The position flag of a load break switch must show where the contacts are, not the handle. This part takes the motion of the contact levers through the frame's side plate to the flag behind the front panel, and works an auxiliary switch's cam on the way.

Distances run from the outer face of the lever bracket toward the panel, in mm. Everything swings 57° about the operating shaft in roughly 0.1 s (estimate), with the part at radius 42.

- Bracket: 3 thick, hole 5.2. It drives the part.
- Side plate: from 20 to 23, with a curved slot 10 wide that must not be touched.
- Cam: from 34.5 to 38.5, hole 8.1, loose on the shaft.
- Flag: from 184 to 187, steel, hole 8.1, turning on a socket of its own.
- Panel: back face at 190.5.
- Flag and part arrive together with the panel, from the right, after the cam is in place.
- 1,200 pieces a year; occasional condensation.

Since the flag arrives with the panel, everything left of it has to pass through the cam's 8.1 mm hole. That gives a plain 8 mm rod with a smaller threaded end, turned from S235, which welds well to the flag. Rod and flag are zinc plated after welding.

The M5 end is 12 mm long. It goes through the 3 mm bracket and takes a self-locking nut from behind. The 8 mm shoulder seats on the bracket round its 5.2 mm hole, so the nut clamps the rod square and the thread need not locate it.

The rod stands out 187 mm from that seat and must not whip when the levers stop. At 8 mm it is (8/5)⁴ = 6.6 times as stiff as a 5 mm rod of the same length. It keeps 1 mm from each side of the slot in the side plate.

It ends flush with the flag's front face, 3.5 mm short of the panel.

The part in OpenSCAD (millimetres):

```openscad
// Flag rod. Brings the levers' own position to the auxiliary switch and the window, wherever the handle stands; M5 below z = 0.

$fn = 96;

TIE_BRACKET_X = 298;
FLAG_ROD_D = 8;
FLAG_THREAD = 12;
FLAG_X = 485;

r = FLAG_ROD_D / 2;
length = FLAG_X - TIE_BRACKET_X;

// A piece that is one revolved (radius, z) profile.
module turned(profile) {
    rotate_extrude() polygon(profile);
}

turned([
    [0, -FLAG_THREAD],
    [2, -FLAG_THREAD],
    [2.5, 0.5 - FLAG_THREAD],
    [2.5, 0],
    [r, 0],
    [r, length],
    [0, length]
]);
```
